This is one side of the four-sided base under a wooden gramophone case. The base carries the whole machine and closes its underside with a floor panel.

Heights are from the table, distances from the case's centre.

- Carries its share of 15 kg, indoors.
- Stands on corner pads 3 mm thick and 46 mm square.
- Case walls, 15 mm thick with their middle at 103.5 mm, and corner posts reaching out to 117 mm, stand on it at a height of 33 mm.
- Two 3 × 50 mm wood screws, 55 mm either side of the middle, rise 20 mm into the wall.
- Holds the edge of a floor panel 192 mm square and 6 mm thick, whose underside is at 9 mm.
- The motor needs the space within 80 mm of the centre.
- The finished base must fit a space 320 mm square and look like furniture.
- 1,200 sides a year.

The side is visible furniture and must take glue and screws, so I make it of solid oak, varnished. It is sawn with 45 degree mitres, so that four equal pieces close the frame without showing end grain.

The section is 30 mm high and runs from 90 mm to 144 mm from the centre. That clears the motor by 10 mm and gives a base 288 mm square. The outside steps inward as it rises, with rounded edges, a 2 mm quirk and a small cove, all cut on the router. The cove leaves the top face flat out to 118 mm, so the posts have wood under them right to their outer faces at 117 mm.

Inside, a groove 7 mm deep and 6.2 mm wide takes the floor panel with 0.2 mm of play in its thickness and 1 mm at each edge. In a groove 6 mm deep the panel would have no play edgeways: the bottoms would lie 192 mm apart, the panel's own size, so a panel sawn slightly large, or oak swollen in damp air, would hold the mitres open. The two screw holes are 3.2 mm, countersunk from below. With the heads flush at 3 mm height, a 50 mm screw passes the 30 mm of plinth and bites 20 mm into the wall.

CAD program (CadQuery, mm):

```python
"""Plinth."""

import cadquery as cq

FOOT_H = 3
PLINTH_HALF, PLINTH_INNER, PLINTH_Z = 144, 90, 33
PLINTH_STEPS = [(PLINTH_HALF, 10, 3), (131, 14, 3), (128, 25, 6)]  # half width, top, edge radius
QUIRK, COVE_HALF, COVE_R = 2, 122, 7.938 / 2
FLOOR_T, FLOOR_Z, FLOOR_GROOVE = 6, 9, 7  # floor panel in a groove, with 1 mm of play at each edge
WALL_HALF = 111
WALL_T = 15
WALL_MID = WALL_HALF - WALL_T / 2
WOOD_FIT = 0.2
BASE_SCREWS_X = (-55, 55)
WOOD_CLEAR = 3.2
WOOD_HEAD = 6

LENGTH = PLINTH_HALF + 10  # each way, before the mitres are cut

(_, base_z, base_r), (step_half, quirk_z, step_r), (bead_half, bead_z, bead_r) = PLINTH_STEPS

# One side of a square frame, on -y
part = (
    cq.Workplane("YZ")
    .moveTo(-PLINTH_INNER, FOOT_H)
    .hLineTo(-PLINTH_HALF)
    .vLineTo(base_z - base_r)
    .tangentArcPoint((base_r, base_r))
    .hLineTo(-step_half)
    .vLineTo(quirk_z - step_r)
    .tangentArcPoint((step_r, step_r))
    .vLineTo(bead_z - bead_r)
    .tangentArcPoint((bead_r, bead_r))
    .vLineTo(PLINTH_Z)
    .hLineTo(-PLINTH_INNER)
    .close()
    .extrude(LENGTH, both=True)
)

cove = cq.Workplane("YZ").center(-COVE_HALF, PLINTH_Z).circle(COVE_R).extrude(LENGTH, both=True)
quirk = (
    cq.Workplane("YZ")
    .center(-bead_half, quirk_z + QUIRK / 2)
    .rect(2 * QUIRK, QUIRK)
    .extrude(LENGTH, both=True)
)
groove = (
    cq.Workplane("YZ")
    .center(-PLINTH_INNER, FLOOR_Z + FLOOR_T / 2)
    .rect(2 * FLOOR_GROOVE, FLOOR_T + WOOD_FIT)
    .extrude(LENGTH, both=True)
)
part = part.cut(cove).cut(quirk).cut(groove)

# Mitred ends
mitre = (
    cq.Workplane("XY")
    .polyline([(0, 0), (-2 * PLINTH_HALF, -2 * PLINTH_HALF), (2 * PLINTH_HALF, -2 * PLINTH_HALF)])
    .close()
    .extrude(PLINTH_Z + FOOT_H)
)
part = part.intersect(mitre)

# Countersunk screw holes, from below
part = (
    part.faces("<Z")
    .workplane(origin=(0, -WALL_MID, FOOT_H))
    .pushPoints([(x, 0) for x in BASE_SCREWS_X])
    .cskHole(WOOD_CLEAR, WOOD_HEAD, 90)
)

result = part
```
